A cabinet door has an edge of only 1 mm sheet, and its two hinge leaves need something solid to screw into. That is this part's job; it sits inside the door, against the hinge edge.

Take y from the door's mid-height and z inward from its front face. The M4 x 10 screws sit at z = 23, y = ±124, ±147 and ±170, and pass a 3 mm leaf and the 1 mm edge first. Inside the edge, the flat runs from z = 2 to 31 between two bends. An inner channel begins 18 mm from the door's outer edge.

The door weighs about 7.3 kg, with its centre some 300 mm from the pins. These stand at z = 8, the hinges are 294 mm apart, and the leaves end at z = 31. Someone may also pull the handle, at mid-height, with 150 N straight away from the hinges. We build 2,400 doors a year.

The upper leaf is loaded most. The door's weight pulls it with 72 x 300 / 294 = 73 N and the hand adds 75 N, about 150 N in all at z = 8. The leaf pries on its end at z = 31, so its three screws together bear 150 x 23 / 8 = 430 N. The 1 mm edge alone would give an M4 screw 1.4 turns of thread.

I use a flat bar of stainless 304, 5 mm thick, which gives seven turns. Leaf, edge and bar add up to 9 mm, so a 10 mm screw uses the full thread.

One bar of 360 mm serves both leaves. All six holes then keep their spacing, with 8 mm of metal beyond the last ones. It is 27 mm wide and lies from z = 3 to 30, which keeps it 1 mm clear of the bends so that it sits flat. The row of holes is off centre, because the screws are nearer the door's inner face.

The outline is laser-cut, and the holes are then drilled and tapped.

The model, in OpenSCAD:

```openscad
// Hinge strip.

$fn = 96;

PLATE = 5;
DOOR_T = 33;
HINGE_YS = [-147, 147];
LEAF_SCREW_Z = 23;
LEAF_PITCH = 23;

LEAF_SCREWS = [for (y = HINGE_YS, k = [-1, 0, 1]) y + k * LEAF_PITCH];

module holes(d, places, depth = 12) {
    for (p = places)
        translate(p)
            cylinder(d = d, h = depth, center = true);
}

// tapped M4 behind the door's edge
// Here x = 0 is the row of screws (the brief's z = 23) and x runs toward the door's front face;
// z = 0 lies against the inside of the edge, and z runs into the door. y is the brief's.
module strip() {
    width = DOOR_T - 6;
    length = 2 * max(LEAF_SCREWS) + 20;

    difference() {
        translate([LEAF_SCREW_Z - DOOR_T / 2 - width / 2, -length / 2, 0])
            cube([width, length, PLATE]);
        holes(4, [for (y = LEAF_SCREWS) [0, y, 0]]);
    }
}

strip();
```
